- Where a servo's lead leaves the case, something must close the opening, keep the wires off its edges and stop a tug from reaching the solder joints directly.
- Opening in the end wall: 5.6 mm wide, 2.7 mm high, through a 1.35 mm wall. It is open on one side until the case is closed, so the part can be laid in.
- Lead: three 1.3 mm wires side by side, 3.9 x 1.3 mm, passing straight through the middle. It is threaded before its inner end is soldered.
- Inside, a board edge stands 2.95 mm behind the wall's outer face. Outside, 10 mm is free.
- Oil, grease and dust, −15 to 70 °C; no waterproofing asked.
- Needed: 50,000 a year.

The part has to be squeezed by the wall and grip the lead, so it is rubber. I choose NBR because it stands grease and oil.

The neck is 5.9 x 3.0 mm, 0.3 larger than the opening each way, so closing the case presses it onto the wires. At 1.45 mm long it leaves 0.1 mm for the wall's thickness to vary.

Flanges on both sides hold it in place. The outer one is 8 x 5.2 mm and covers the opening by at least 1.2 mm all round. The inner one is 7.4 x 4.4 mm and only 0.9 thick, so it ends 0.6 mm short of the board.

A nose 2.7 mm long tapers outwards, so the wires bend over soft rubber that gets thinner, not over a hard edge. The 3.9 x 1.3 mm slot is closed all round, as the lead can be threaded; a blade in the mould forms it.

The model, in build123d:

```python
"""Grommet. Along z, which points out of the case; z = 0 is the outside of the wall."""

from build123d import *

MID_WALL = 1.35
EDGE = 0.1
WIRE_D = 1.3
FLANGE_W, FLANGE_H, FLANGE_T = 8.0, 5.2, 1.1
NOSE_W, NOSE_H, NOSE_L, NOSE_TAPER = 6.4, 3.8, 2.7, 9
NOTCH_W, NOTCH_H, KEEPER_W, KEEPER_H, KEEPER_T = 5.6, 2.7, 7.4, 4.4, 0.9
NECK_SQUEEZE = 0.3  # the case closes the grommet's neck onto the lead
LEAD_SLOT = (3 * WIRE_D, WIRE_D)


def level(z):
    return Plane.XY.offset(z)


with BuildPart() as grommet:
    with BuildSketch():
        RectangleRounded(FLANGE_W, FLANGE_H, 0.5)
    extrude(amount=FLANGE_T)
    with BuildSketch(level(FLANGE_T)):
        RectangleRounded(NOSE_W, NOSE_H, 0.9)
    extrude(amount=NOSE_L, taper=NOSE_TAPER)
    # neck and inner flange
    with BuildSketch():
        RectangleRounded(NOTCH_W + NECK_SQUEEZE, NOTCH_H + NECK_SQUEEZE, 0.3)
    extrude(amount=-MID_WALL - EDGE)
    with BuildSketch(level(-MID_WALL - EDGE)):
        RectangleRounded(KEEPER_W, KEEPER_H, 0.5)
    extrude(amount=-KEEPER_T)
    with BuildSketch():
        SlotOverall(*LEAD_SLOT)
    extrude(amount=FLANGE_W, both=True, mode=Mode.SUBTRACT)

result = grommet.part
```
